- Closes the underside of a titrator's probe head and holds the sample cup.
- Datum: head axis, z = 0 on the head's lower rim. The rim is 47 mm outside and 42.2 inside, with a notch 4.3 wide and 2.3 high on the -x side.
- Inside the head, a floor at z = 12, 2.5 mm thick, has a 3.8 mm hole on the axis for a 3.5 x 13 tapping screw, reached from above.
- Probes: 12 mm shafts, four places 14.4 mm from the axis at 0, 90, 180 and 270 degrees. Thin tubes pass through four 4.6 mm holes 16.4 mm out, between them.
- Cup ring: female M58 x 2 thread, z = -2 to -17. Its lip, at z = -21.5 when fully up, must clamp cup rims 0.5 to 3 mm thick and 55 mm across.
- Load: cup and sample, 0.3 kg.
- Acid and solvent vapour; no metal over the sample.
- 1,500 a year.

Solvent vapour rules out ABS, so this is PP. It is moulded, and the M58 x 2 thread is then cut on a lathe, which saves slides in the mould. A 5 mm relief above the thread gives the tool its run-out.

A 2.5 mm web closes the head. Four 12.4 mm holes pass the probes and four of 5.0 mm the thin tubes. A low rib round the head's 47 mm rim centres the flange, and a key 4 mm wide enters the notch so that the holes line up.

The only screw comes from above. A boss rises 12 mm to the head's inner floor and has a blind 2.8 mm hole. Three millimetres of plastic stay beneath it, so no metal faces the sample.

The threaded skirt is 52 mm inside and ends at z = -21.3. That is 0.2 mm above the ring's highest lip, so a 0.5 mm rim is clamped while the ring is still 0.3 mm short of the flange. With a skirt that ends at z = -21, such a rim is only touched, not clamped: the ring meets the flange just as its lip meets the rim. For a 3 mm rim the ring stays 2.8 mm lower, still on the whole of the thread.

The part in build123d (millimetres):

```python
"""Cup flange. Heights are the titrator's: the head's lower rim, z = 0 in the brief, lies at z = 284 here."""

import math
from build123d import *

DRAFT = 0.6
SLOPE = math.tan(math.radians(DRAFT))
HOLDER_WALL = 2.5
HEAD_D, HEAD_Z = 47, 284
SOCKET_D, SOCKET_R = 12.4, 14.4  # for electrodes with the standard 12 mm shaft
TIP_HOLE_D, TIP_R = 4.6, 16.4
FLANGE_KEY_W, FLANGE_KEY_H = 4, 2  # clocks the cup flange on the head
FLANGE_BOSS_D = 7.6
FLANGE_BOSS_Z = 296
RING_Z0 = 260
RING_Z1 = 282
CUP_THREAD = 58
CUP_THREAD_L = 14
CUP_BORE = 52
FLANGE_D = 61
CUP_RIM_MIN = 0.5  # the thinnest rim that the ring clamps
CUP_NIP = 0.3  # the ring is still this far short of the flange when it clamps that rim
UP = (Align.CENTER, Align.CENTER, Align.MIN)


def polar(r, angle):
    return r * math.cos(math.radians(angle)), r * math.sin(math.radians(angle))


def turned(profile, mode=Mode.ADD):
    """Revolves a section of (diameter, z) corners about Z."""
    with BuildSketch(Plane.XZ) as section:
        Polygon(*[(d / 2, z) for d, z in profile], align=None)
    return revolve(section.sketch, Axis.Z, mode=mode)


def drafted(d, z0, z1, at=((0, 0),), mode=Mode.ADD):
    """Round bosses or cores, d across at z0, that narrow by the draft toward z1."""
    end = d - 2 * SLOPE * abs(z1 - z0)
    low, high = (d, end) if z1 > z0 else (end, d)
    with Locations(*[(x, y, min(z0, z1)) for x, y in at]):
        return Cone(low / 2, high / 2, abs(z1 - z0), align=UP, mode=mode)


def bored(d, z0, z1, at=((0, 0),), mode=Mode.SUBTRACT):
    """Straight holes from z0 to z1."""
    with Locations(*[(x, y, min(z0, z1)) for x, y in at]):
        return Cylinder(d / 2, abs(z1 - z0), align=UP, mode=mode)


SOCKETS = [polar(SOCKET_R, a) for a in range(0, 360, 90)]
TIP_HOLES = [polar(TIP_R, a) for a in range(45, 360, 90)]
CUP_THREAD_Z = RING_Z1 - CUP_THREAD_L
CUP_RELIEF_D = CUP_THREAD - 2.6
CUP_RELIEF = 5
CUP_LIP_Z = RING_Z0 + 2.5
CUP_SPIGOT_Z = CUP_LIP_Z + CUP_RIM_MIN - CUP_NIP
FLANGE_TOP = [(CUP_BORE, CUP_SPIGOT_Z), (CUP_BORE - 0.4, HEAD_Z - HOLDER_WALL), (0, HEAD_Z - HOLDER_WALL), (0, HEAD_Z), (HEAD_D, HEAD_Z), (HEAD_D + 0.2, HEAD_Z + 0.8), (HEAD_D + 3, HEAD_Z + 0.8),
              (HEAD_D + 3.2, HEAD_Z), (FLANGE_D - 0.8, HEAD_Z), (FLANGE_D, HEAD_Z - 0.4), (FLANGE_D, RING_Z1)]
CUP_FLANGE = [*FLANGE_TOP, (CUP_RELIEF_D, RING_Z1), (CUP_RELIEF_D, RING_Z1 - CUP_RELIEF), (CUP_THREAD, RING_Z1 - CUP_RELIEF), (CUP_THREAD, CUP_THREAD_Z + 1.3), (CUP_RELIEF_D, CUP_THREAD_Z),
              (CUP_RELIEF_D, CUP_SPIGOT_Z)]
MOULDED_FLANGE = [*FLANGE_TOP, (CUP_THREAD + 0.6, RING_Z1), (CUP_THREAD + 0.3, CUP_THREAD_Z), (CUP_RELIEF_D + 0.5, CUP_THREAD_Z - 1), (CUP_RELIEF_D + 0.3, CUP_SPIGOT_Z)]
machined = True

with BuildPart() as flange:
    turned(CUP_FLANGE if machined else MOULDED_FLANGE)
    bored(SOCKET_D, CUP_THREAD_Z, HEAD_Z, SOCKETS)
    bored(TIP_HOLE_D + 0.4, CUP_THREAD_Z, HEAD_Z, TIP_HOLES)
    drafted(FLANGE_BOSS_D, HEAD_Z, FLANGE_BOSS_Z)
    drafted(2.8, FLANGE_BOSS_Z, HEAD_Z + 0.5, mode=Mode.SUBTRACT)
    with Locations((HOLDER_WALL / 2 - HEAD_D / 2 - 0.3, 0, HEAD_Z)):
        Box(HOLDER_WALL + 0.4, FLANGE_KEY_W, FLANGE_KEY_H, align=UP)

result = flange.part
```
